- Ties the two side rails of a school robot's frame together, and offers pupils places to bolt things on.
- The rails' inner faces are 104 mm apart. Each rail is 8 mm thick and has a 4.2 mm hole for one M4 screw on the beam's axis.
- That axis is 4 mm below the rails' top; nothing may stand above the top.
- Add-on parts use M4 on an 8 mm grid with holes 16 mm apart. They come from above, with one position at mid-length, and from front or back, offset by 8 mm.
- Worst load: a front wheel tries to roll its rail over with 470 N mm, which bends the beam in the vertical plane.
- 3,000 a year, used indoors.

With its axis 4 mm below the rails' top, the beam can be 8 mm high and finish flush. An 8 x 8 mm extrusion in 6063 does this, and its 3.3 mm central port is ready for an M4 tap at both sawn ends. The threads are 10 mm deep; a 16 mm screw through the rail uses 8 mm of them.

Five vertical holes start 20 mm from the end, and four horizontal ones lie between them, so no two meet. All stay clear of the end threads.

The weakest section is at a vertical hole, where 3.8 mm of width is left: 470 / (3.8 × 8² / 6) = 12 MPa, far below what 6063-T6 bears. One beam could take the whole moment.

The model, in FreeCAD:

```python
"""Cross beam. It runs along x from one end at x = 0; z is up, and z = 0 is its axis, 4 mm below the rails' top."""

import FreeCAD as App
import Part
from FreeCAD import Vector

GRID, PITCH = 8, 16
BEAM_HOLE, BEAM_EDGE = 4.2, 0.5
PORT_D, END_THREAD, END_DEPTH = 3.3, 4, 10  # screw ports along each beam, tapped M4 at the ends
FRAME_W = 120

X, Y, Z = Vector(1, 0, 0), Vector(0, 1, 0), Vector(0, 0, 1)


def stations(first, last):
    return list(range(first, last + 1, PITCH))


def beam_section_solid(length):
    bar = Part.makeBox(length, GRID, GRID, Vector(0, -GRID / 2, -GRID / 2))
    long_edges = [e for e in bar.Edges if e.BoundBox.XLength > length / 2]
    bar = bar.makeFillet(BEAM_EDGE, long_edges)
    return bar.cut(Part.makeCylinder(PORT_D / 2, length + 2, Vector(-1, 0, 0), X))


def beam_part(length, face, edge, ends):
    part = beam_section_solid(length)
    for x in face:
        part = part.cut(Part.makeCylinder(BEAM_HOLE / 2, 2 * GRID, Vector(x, 0, -GRID), Z))
    for x in edge:
        part = part.cut(Part.makeCylinder(BEAM_HOLE / 2, 2 * GRID, Vector(x, -GRID, 0), Y))
    for end in ends:
        start = Vector(end * length - END_DEPTH, 0, 0)
        part = part.cut(Part.makeCylinder(END_THREAD / 2, 2 * END_DEPTH, start, X))
    return part.removeSplitter()


def make_cross_beam():
    return beam_part(FRAME_W - 2 * GRID, stations(20, 84), stations(28, 76), (0, 1))


result = make_cross_beam()
Part.show(result)
```
